A plastic cover over a round fan duct is held down by hand knobs. This part stands on the duct and takes one knob. Offsets are from the duct's axis.

- Duct: stainless, outside radius 293 mm.
- Cover: a flat 3 mm wall whose outside passes 192 mm above and 308 mm beside the axis. The knob's axis is square to it, leaning 36° outward from the vertical.
- The cover's hole is 15 mm wide and may shift 3 mm any way. The cover must not drop over the part.
- A bush with a 9 mm neck stands on the part. The knob's M6 × 16 stud passes through it, with its shoulder 8.5 mm above the part.
- The cover, taken as 10 kg at 3 g, may push one post sideways with 300 N.
- Spray and heat. 60 a year.

The knob's axis misses the duct's axis by 136 mm, so a post along it meets the round duct at a slant of 27.7°. A bracket could bridge that. A bar with a mitred foot does it in one saw cut.

The post is 25 mm round 304, 73.5 mm long on its centre line, and welded to the duct. On the slanted foot the duct's curve leaves a gap of about 0.3 mm at the edges, which the weld closes.

The diameter comes from the cover. With its 15 mm hole shifted by 3 mm, the post still laps under the wall by 2 mm, so the cover can rest on it but not slip over it. Strength follows easily: 300 N on 80 mm gives 16 MPa.

The top is tapped M6, with a hole 20 mm deep. The stud enters by 7.5 mm and never bottoms.

CAD program (FreeCAD, mm):

```python
"""Knob post. The origin is the middle of its tapped top, and z points outward along the knob's axis.
The duct's axis runs parallel to y, at x = -136 and z = -333."""

import math
import FreeCAD as App
import Part
from FreeCAD import Vector

CLEAR = {3: 3.4, 4: 4.5, 5: 5.5, 6: 6.6, 8: 9, 10: 11, 12: 13.5, 16: 17.5}  # ISO 273 medium
DUCT_R = 290
DUCT_T = 3
SHELL_T = 3
FLANK, CREASE_W, SHELF, DRAFT = 360, 160, 36, 3
COVER_BUSH = (CLEAR[6], 9, 25, 6.5)
POST_D = COVER_BUSH[2]
KNOB_W = 192


def cos(angle):
    return math.cos(math.radians(angle))


def sin(angle):
    return math.sin(math.radians(angle))


def tan(angle):
    return math.tan(math.radians(angle))


def boss(d, start, end):
    way = Vector(*end) - Vector(*start)
    return Part.makeCylinder(d / 2, way.Length, Vector(*start), way)


def drill(shape, d, places, depth=60):
    """Holes from these places along their -z."""
    return shape.cut([Part.makeCylinder(d / 2, depth, place, Vector(0, 0, -1)) for place in places])


KNOB_Y = FLANK - CREASE_W * tan(DRAFT) - (KNOB_W - CREASE_W) / tan(SHELF)
KNOB_OFFSET = KNOB_Y * cos(SHELF) - KNOB_W * sin(SHELF)  # from the duct's axis to the knob's
KNOB_MITRE = math.degrees(math.asin(KNOB_OFFSET / (DUCT_R + DUCT_T)))
KNOB_POST_L = KNOB_W * cos(SHELF) + KNOB_Y * sin(SHELF) - SHELL_T - (DUCT_R + DUCT_T) * cos(KNOB_MITRE) - 0.05
length = KNOB_POST_L
mitre = KNOB_MITRE

post = boss(POST_D, (0, 0, 0), (0, 0, -length - POST_D))

# everything below the mitre plane
size = 4 * POST_D
waste = Part.makeBox(size, size, size, Vector(-size / 2, -size / 2, -size))
waste.rotate(Vector(0, 0, 0), Vector(0, 1, 0), mitre)
waste.translate(Vector(0, 0, -length))
post = post.cut(waste)

post = drill(post, 6, [Vector(0, 0, 0)], 20)

result = post
Part.show(result)
```
